Taut cable comes down from a reel, runs round a bow of rollers and leaves through a plastic guide close to the floor. An arm must carry bow and guide from the reel's bracket. Six a year.

Datum: the top face and outer edge of the bracket's base plate, 20 mm thick.
- Bow and guide are centred 160 mm beyond the edge. The bow's two cheeks stand on the arm, up to 101 mm each side of that centre.
- The guide hangs underneath on four M8 screws, 148 mm apart along the arm and 44 mm across. Its throat is open at the top, so the 28 mm power cable runs across right under the arm. The lowest point of the bow's last roller, under which the cable comes out, is 0.9 mm above the arm's underside.
- The reel's rims turn above, 39 mm over the base's level at the nearest point above the arm.
- The reel is fitted first and blocks the way from above, so bow, guide and arm come on afterwards as one unit and must be removable.
- Cable pull 0.57 kN, on a line 370 mm from the arm's long axis; after the bow it leaves horizontally, close to the arm's level.

The pull mainly twists the arm: 0.57 kN × 0.37 m = 0.21 kN m. A flat bar 80 mm wide and 15 mm thick sees about 40 MPa in torsion from that. Bending is similar: at most 0.8 kN × 160 mm on a section modulus of 3,000 mm³, 43 MPa. It is profile-cut from S235, to which the bow's cheeks are welded.

At 15 mm the arm also stays 24 mm below the turning rims, and holds M8 threads for the guide's screws without nuts on top.

On lower edges left as cut, the cable could rub through its sheath: pulled level off the last roller, its top would be 0.9 mm higher than the arm's underside. Both long lower edges therefore have a 3 mm radius, ground smooth, over 180 mm between the cheeks and short of their welds. The cable still touches the arm there, but on the curve, which leads it under.

The arm is 385 mm long. It reaches 270 mm past the base's edge, 9 mm beyond the outer cheek, which leaves room for its weld. The other 115 mm lies on the base under four M12 bolts in a 65 × 40 mm pattern. These are reached from above beside the reel, so the whole unit slides in and bolts down last.

The part in CadQuery (millimetres):

```python
"""Guide arm."""

import math
import cadquery as cq

GUIDE_X = 220
GUIDE_Y = -5470
GUIDE_SCREWS = (148, 44)
GUIDE_ARM_FROM, GUIDE_ARM_TO, GUIDE_ARM_W, GUIDE_ARM_T = -55, 330, 80, 15
GUIDE_ARM_EDGE_R, GUIDE_ARM_EDGE_L = 3, 180  # both lower edges are rounded and ground smooth where the cable passes, between the bow's cheeks
GUIDE_ARM_BOLTS = [(x, GUIDE_Y + dy) for x in (-30, 35) for dy in (-20, 20)]


def corners(wide, high):
    return [(x, y) for x in (-wide / 2, wide / 2) for y in (-high / 2, high / 2)]


def make_guide_arm():
    """x runs along the arm, with the base's outer edge at x = 60 and the arm's long axis at y = -5470; z = 0 is the base's top face.
    Bolted on the bracket once the drum is on; the bow stands on it and the guide hangs under it."""
    arm = (
        cq.Workplane("XY", origin=((GUIDE_ARM_FROM + GUIDE_ARM_TO) / 2, GUIDE_Y, 0))
        .rect(GUIDE_ARM_TO - GUIDE_ARM_FROM, GUIDE_ARM_W)
        .extrude(GUIDE_ARM_T)
        .edges("|Z")
        .fillet(6)
        .faces(">Z")
        .workplane(origin=(0, 0, 0))
        .pushPoints(GUIDE_ARM_BOLTS)
        .hole(13.5)
        .pushPoints([(GUIDE_X + x, GUIDE_Y + y) for x, y in corners(*GUIDE_SCREWS)])
        .hole(8)
    )
    r = GUIDE_ARM_EDGE_R
    mid = r * (1 - math.sqrt(0.5))
    for way in (1, -1):
        edge = GUIDE_Y + way * GUIDE_ARM_W / 2
        arm = arm.cut(
            cq.Workplane("YZ", origin=(GUIDE_X - GUIDE_ARM_EDGE_L / 2, 0, 0))
            .moveTo(edge - way * r, 0)
            .threePointArc((edge - way * mid, mid), (edge, r))
            .lineTo(edge, 0)
            .close()
            .extrude(GUIDE_ARM_EDGE_L)
        )
    return arm


result = make_guide_arm()
```
